A tank lid on a spraying craft must stay shut in flight and open by hand, in gloves. Design the latch at its front edge; two lids per craft, 4,000 a year.

Take the lid's 3 mm cross pin as datum. Two lugs of the lid hold it, with 40.6 mm free between them, and the lid's front wall stands 6 mm behind the pin. The tank's fixed lip lies 16 mm below the pin and faces down. It is the ends of three ribs, 14 mm apart and a good 2 mm wide, which start 0.7 mm in front of the pin and run back to a wall 7 mm behind it. It has a shallow groove, 0.8 mm deep, about 3 mm behind the pin. Pressing the lid on its foam gasket lowers the pin by 0.7 mm.

Allow 50 N of pull from gasket and slopping liquid. Vibration must not shake the latch open. Chemicals, sun and dust are daily company, and nobody will oil it.

Shaken but never oiled, the latch should hold by shape and slide dry. Acetal does both, resists the wet, and moulds as one piece with no spring. Plain acetal turns brittle in the sun, so it must be a black grade stabilised against UV. Strong acids and bleach attack every grade: rinse them off at once.

The catch is 40 mm wide, which leaves 0.6 mm between the lugs, and swings on a 3.1 mm bore. Its 2.8 mm web hangs down in front of the lip, and a hook reaches back under it. The hook lies almost straight below the pin, so the gasket's pull hardly tries to turn it.

A 0.6 mm bead on the hook sits in the lip's groove. The gasket keeps it there, so shaking must squash the gasket before the hook can slip. To open, the user presses the lid down and pulls the tab, which stands 11 mm out from the web for a gloved finger.

With 50 N at the bead, 5.5 mm from the web's middle, bending gives about 5 MPa. A heel above the pin stops the catch against the lid.

The model, in build123d:

```python
"""Catch. Hangs from the lid and hooks under the tank's lip, right below its pin; its heel stops it on the lid. Drawn along x."""

from math import radians, tan
from build123d import *

UP = (0, 0, 1)
SIDES = (1, -1)
CUT = Mode.SUBTRACT
FINE_DRAFT = 0.6
LID_PIN_D = 3
CATCH_Z = 25
CATCH_W = 40
LIP_Z = 9
CATCH_BEAD = 0.6
CATCH_BEAD_Y = 2.7


def seat(x=0.0, y=0.0, z=0.0, up=UP):
    """A place with its z along `up`: here for the pin's bore, from the middle outward."""
    return Location(Plane((x, y, z), z_dir=up))


def outline(corners, plane=Plane.XY):
    """A sketch through corners (x, y) or (x, y, radius)."""
    with BuildSketch(plane) as sketch:
        Polygon(*[c[:2] for c in corners], align=None)
        for x, y, radius in (c for c in corners if len(c) > 2):
            fillet(sketch.vertices().sort_by_distance((x, y, 0))[0], radius)
    return sketch.sketch


def raised(sketch, height, draft=0.0, mode=Mode.ADD):
    """Extrudes a sketch, backward if the height is negative; with draft it narrows on its way."""
    for face in sketch.faces():
        extrude(face if height > 0 else -face, abs(height), taper=draft, mode=mode)


def peg(places, d, height, draft=0.0, mode=Mode.ADD):
    """Round pegs of diameter d at their places, backward if the height is negative."""
    places = places if isinstance(places, list) else [places]
    with Locations(*[place * Rot(0 if height > 0 else 180, 0, 0) * Pos(0, 0, abs(height) / 2) for place in places]):
        if draft:
            Cone(d / 2, d / 2 - abs(height) * tan(radians(draft)), abs(height), mode=mode)
        else:
            Cylinder(d / 2, abs(height), mode=mode)


hook = LIP_Z - CATCH_Z
shape = [(5.2, 3.8), (-4.2, 3.8, 3.5), (-4.2, hook - 3, 2), (-15, hook - 8), (-14, hook - 10.5), (-2, hook - 4.4), (6, hook - 3), (6, hook - 0.9),
         *[(CATCH_BEAD_Y + s * 0.3, hook + CATCH_BEAD) for s in SIDES], (CATCH_BEAD_Y - 1.3, hook), (-1.4, hook), (-1.4, -3.8), (3.8, -3.8, 3.5)]
with BuildPart() as part:
    for s in SIDES:
        raised(outline(shape, Plane.YZ), s * CATCH_W / 2, FINE_DRAFT)
        peg(seat(up=(s, 0, 0)), LID_PIN_D + 0.1, CATCH_W / 2, -FINE_DRAFT, CUT)

result = part.part
```
